- Post that holds a quadcopter's top plate over its bottom plate, at the nose and the tail.
- The plates' inner faces are 35 mm apart.
- An M3 x 8 screw enters from each end, through 3 mm of plate below and 2 mm above, tightened to about 0.6 N m.
- At the tail the post stands inside a plastic sleeve with a 5.3 mm bore. At the nose a screw head comes within 4.1 mm of its axis.
- It shares a 28 N battery with seven other posts.
- 6,000 a year, outdoors.

The sleeve's bore sets the diameter: 5 mm bar goes in with 0.3 mm of play, and at the nose it leaves 1.6 mm to the screw head.

The battery's share is a few newtons, so the screws load the post far more. At 0.6 N m an M3 screw pulls about 0.6 / (0.2 × 0.003) = 1,000 N. Round the thread 12.6 mm² of metal remains, which gives 80 MPa. 6061-T6 yields at about 275 MPa, turns cleanly and is light.

The post is parted from round bar on a lathe at 35 mm, drilled and tapped at both ends. The screws reach 5 and 6 mm in, so 8 mm of full thread means that neither bottoms before it clamps. The tapping drill runs 2 mm deeper for the tap's lead. The middle stays solid. A 0.2 mm chamfer on the end edges keeps burrs off the plates.

The model, in OpenSCAD:

```openscad
// Long standoff.

$fn = 96;

ARM_T = 7.5;
MIDDLE_T = 2.5;
STANDOFF_D = 5;
SHORT_STANDOFF = 25;
STANDOFF_THREAD = 8;
LONG_STANDOFF = ARM_T + MIDDLE_T + SHORT_STANDOFF;
length = LONG_STANDOFF;
chamfer = 0.2;
eps = 0.01;

module post() {
    r = STANDOFF_D / 2;
    rotate_extrude()
        polygon([
            [0, 0],
            [r - chamfer, 0],
            [r, chamfer],
            [r, length - chamfer],
            [r - chamfer, length],
            [0, length]
        ]);
}

// Threaded hole going up from z = 0, with a narrower end
module thread_hole() {
    translate([0, 0, -eps]) {
        cylinder(r = 1.5, h = STANDOFF_THREAD + eps);
        cylinder(r = 1.25, h = STANDOFF_THREAD + 2 + eps);
    }
}

difference() {
    post();
    thread_hole();
    translate([0, 0, length])
        mirror([0, 0, 1])
            thread_hole();
}
```
